A flat seal between a small air cylinder and its lid, 3,000 a year. All positions are from the bore's centre, in mm.

- The cylinder's bore opens to 28.8 mm at the joint.
- The lid has a pocket 1.2 mm deep round a 27.9 mm land. Its wall is at 34.4 mm diameter; for y within ±13.3 it is open out to the housing's walls at x ±17.5. A 5.4 mm wide bay surrounds a 2 mm pin at (-14, 14.5).
- M3 screws pass at (±9, ±15).
- 2 mm air drillings at (14, ±10) must join the bore.
- The drilling at (-14, -10) continues into the lid; the one at (-14, 10) ends here. Both stay apart from the bore.
- It must not fit turned or flipped.
- 8 bar, air with traces of oil.

Oil in the air points to nitrile rubber. Sheet of 1.5 mm in a 1.2 mm pocket is squeezed 0.3 mm, or 20%. If the sheet is 0.15 mm off, the squeeze stays between 11 and 27%.

The ring runs from 28 to 32.6 mm, with 6 mm ears round the four air drillings. Slots 2.2 mm wide open the two at +x to the bore. The drilling at (-14, -10) gets its own hole, and the ear at (-14, 10) is left solid to blank it.

A 5 mm tab with a hole for the pin allows only one position. Beside the screw holes the web is just 1.8 mm wide, too narrow for a steel-rule die, so the outline is laser-cut.

The part in CadQuery (millimetres):

```python
"""Cover gasket. Seals the bore, takes air A (the drillings at +x) in with it and keeps air B (those at -x) apart"""

import math

import cadquery as cq

RISER_X, RISER_Y, RISER = 14, 10, 2  # the four air drillings: places and diameter
COVER_SCREW_X, COVER_SCREW_Y = 9, 15
COVER_HOLE = 3.4
PIN_X = -RISER_X
PIN_Y = 14.5
PIN_D = 2
GASKET_THICK, GASKET_BORE, GASKET_D, GASKET_PLAY = 1.5, 28, 32.6, 0.2
EAR_D, TAB_WIDTH = 6, 5


def corners(x, y):
    """The four places of a pattern that is symmetric both ways."""
    return [(x, y), (-x, y), (-x, -y), (x, -y)]


def air_grooves(width):
    """From the two A drillings to the middle of the cylinder."""
    length = math.hypot(RISER_X, RISER_Y) + width
    angle = math.degrees(math.atan2(RISER_Y, RISER_X))
    return (
        cq.Workplane("XY")
        .pushPoints([(RISER_X / 2, RISER_Y / 2)])
        .slot2D(length, width, angle)
        .extrude(GASKET_THICK)
        .mirror("XZ", union=True)
    )


def pin_tab(width):
    """From the blind B drilling to the pin."""
    return (
        cq.Workplane("XY")
        .pushPoints([(PIN_X, (RISER_Y + PIN_Y) / 2)])
        .slot2D(PIN_Y - RISER_Y + width, width, 90)
        .extrude(GASKET_THICK)
    )


gasket = (
    cq.Workplane("XY")
    .circle(GASKET_D / 2)
    .extrude(GASKET_THICK)
    .pushPoints(corners(RISER_X, RISER_Y))
    .circle(EAR_D / 2)
    .extrude(GASKET_THICK)
    .union(pin_tab(TAB_WIDTH))
    .pushPoints(corners(COVER_SCREW_X, COVER_SCREW_Y))
    .circle(COVER_HOLE / 2)
    .cutBlind(GASKET_THICK)
    .pushPoints([(PIN_X, PIN_Y)])
    .circle(PIN_D / 2)
    .cutBlind(GASKET_THICK)
    .pushPoints([(0, 0)])
    .circle(GASKET_BORE / 2)
    .cutBlind(GASKET_THICK)
    .cut(air_grooves(RISER + GASKET_PLAY))
    .pushPoints([(-RISER_X, -RISER_Y)])
    .circle((RISER + GASKET_PLAY) / 2)
    .cutBlind(GASKET_THICK)
)

result = gasket
```
